- Caps the mast over an upright measuring ram; the ram's counterbalance rod and its drive belt's idler hang from it.
- Datum: the ram's axis at the posts' upper ends; x right, y rearward, z up (mm).
- Posts: 13 thick at x ±80.5, y 14 to 114; M6 threads at y 29 and 99.
- Rod: 7.9 thick, on the axis, hung by a ball in a loose cup 20 across and 5 high. Pull up to 114 N. The cup must shift 1 each way so that the rod finds the ram's axis.
- Idler: hangs on an M8 screw at x 0, y 89; 500 N down.
- The ram's buffer strikes the underside at x 40, y 42.
- Probe's lead: 4 thick, stands on the ram at x −17, y −17; with the ram fully up it reaches 18 above the datum, beside the plate.
- Covers: 37 above, and at y −82.
- 300 a year.

Everything hangs between the posts except the rod, whose axis lies 14 mm in front of them. So the plate is 174 mm wide over the posts and has a tapered nose that reaches forward to y −18. The taper leaves room for the probe's lead.

With 500 N in the middle of 161 mm, 12 mm of 6061 sees about 9 MPa and sinks 0.04 mm, which the belt's tension screw takes up. The plate is laser-cut, then milled and drilled.

The cup lies in a milled pocket 22 mm across and 8 mm deep, 2 mm wider than the cup. It can slide 1 mm each way, so the rod pushes the ram sideways on its bearings no harder than the cup's friction: about 23 N at the full 114 N, with a coefficient of 0.2. The 4 mm floor left under it has a 13.5 mm hole, which gives the rod room to shift and tilt. The underside stays flat for the buffer.

The model, in build123d:

```python
"""Tower head."""

import math
from dataclasses import dataclass, replace
from build123d import *

X, Y, Z = Vector(1, 0, 0), Vector(0, 1, 0), Vector(0, 0, 1)
SIDES = (-1, 1)
RAM_Y = -144
PLATE_T = 12
WALL_BACK_SEAT = -74
RIB_SEAT = 74
POST_W = 13
POST_SPAN = (-130, -30)
HEAD_Z = 1101
MAST_HALF = RIB_SEAT + POST_W
SPACER_L = 62
BELT_PLANE = 43
Z_DRIVE = 356
CUP_D = 20
CUP_SPAN = (4, 9)
CUP_FLOAT = 1
PITCH = {3: 0.5, 4: 0.7, 5: 0.8, 6: 1, 8: 1.25, 10: 1.5, 12: 1.75}
CLEAR = {3: 3.4, 4: 4.5, 5: 5.5, 6: 6.6, 8: 9, 10: 11, 12: 13.5}


def at(point, up=Z, along=None):
    """The place whose origin is point, whose z is up and whose x is along."""
    up = Vector(up)
    return Location(Plane(Vector(point), Vector(along) if along is not None else (X if abs(up.X) < 0.9 else Y), up))


def seen(place, point):
    """A point of that place, in the coordinates that the place is given in."""
    return (place * Pos(Vector(point))).position


def heading(place, way):
    return seen(place, way) - place.position


@dataclass(frozen=True)
class Screws:
    """Like screws: their heads seat at points, and they pass through grip along way before their thread bites."""

    m: int
    length: float
    points: list
    way: Vector
    grip: float
    button: bool = False

    def within(self, place):
        return replace(self, points=[seen(place, p) for p in self.points], way=heading(place, self.way))

    def mouths(self):
        return [Vector(p) + self.way * self.grip for p in self.points]

    def depth(self):
        return math.ceil(self.length - self.grip + 2 * PITCH[self.m])


Z_UNIT = at((0, WALL_BACK_SEAT + SPACER_L, Z_DRIVE), -Y, -X)
Z_BELT_Y = seen(Z_UNIT, Z * BELT_PLANE).Y
HEAD_SCREWS = Screws(6, 25, [(s * (MAST_HALF - POST_W / 2), y, HEAD_Z + PLATE_T) for s in SIDES for y in (-115, -45)], -Z, PLATE_T)
ADD = Mode.ADD
CUT = Mode.SUBTRACT
BASED = (Align.CENTER, Align.CENTER, Align.MIN)


def mirrored(points):
    """A whole outline from its right half."""
    return [*points, *((-p[0], *p[1:]) for p in reversed(points) if p[0])]


def outline(points):
    """A face through corners (a, b), or (a, b, radius) where one is rounded."""
    with BuildSketch() as sketch:
        with BuildLine():
            Polyline(*(p[:2] for p in points), close=True)
        make_face()
        for p in points:
            if len(p) > 2:
                fillet(sketch.vertices().sort_by_distance((*p[:2], 0))[0], p[2])
    return sketch.face()


def prism(axis, points, span, mode=ADD):
    """An outline in (y, z), (x, z) or (x, y), extruded along that axis over span."""
    plane = {"X": Plane.YZ.offset(span[0]), "Y": Plane.XZ.offset(-span[0]), "Z": Plane.XY.offset(span[0])}[axis]
    extrude(outline(points).moved(Location(plane)), span[1] - span[0], dir={"X": X, "Y": Y, "Z": Z}[axis], mode=mode)


def rods(points, way, d, length, mode=ADD):
    with Locations(*(at(p, way) for p in points)):
        Cylinder(d / 2, length, align=BASED, mode=mode)


def disc(d, span, mode=ADD):
    rods([(0, 0, span[0])], Z, d, span[1] - span[0], mode)


def holes(points, way, d, depth):
    rods(points, way, d, depth, CUT)


def clearance(screws):
    holes(screws.points, screws.way, CLEAR[screws.m], screws.grip)


TOWER_HEAD = Pos(0, RAM_Y, HEAD_Z)

own, (front, rear) = TOWER_HEAD.inverse(), (y - RAM_Y for y in POST_SPAN)
with BuildPart() as head:
    prism("Z", mirrored([(8, -18, 10), (30, front, 10), (MAST_HALF, front, 4), (MAST_HALF, rear, 4)]), (0, PLATE_T))
    clearance(HEAD_SCREWS.within(own))
    holes([(0, Z_BELT_Y - RAM_Y, 0)], Z, CLEAR[8], PLATE_T)
    disc(CUP_D + 2 * CUP_FLOAT, (CUP_SPAN[0], PLATE_T), CUT)
    disc(CLEAR[12], (0, PLATE_T), CUT)

result = head.part
```
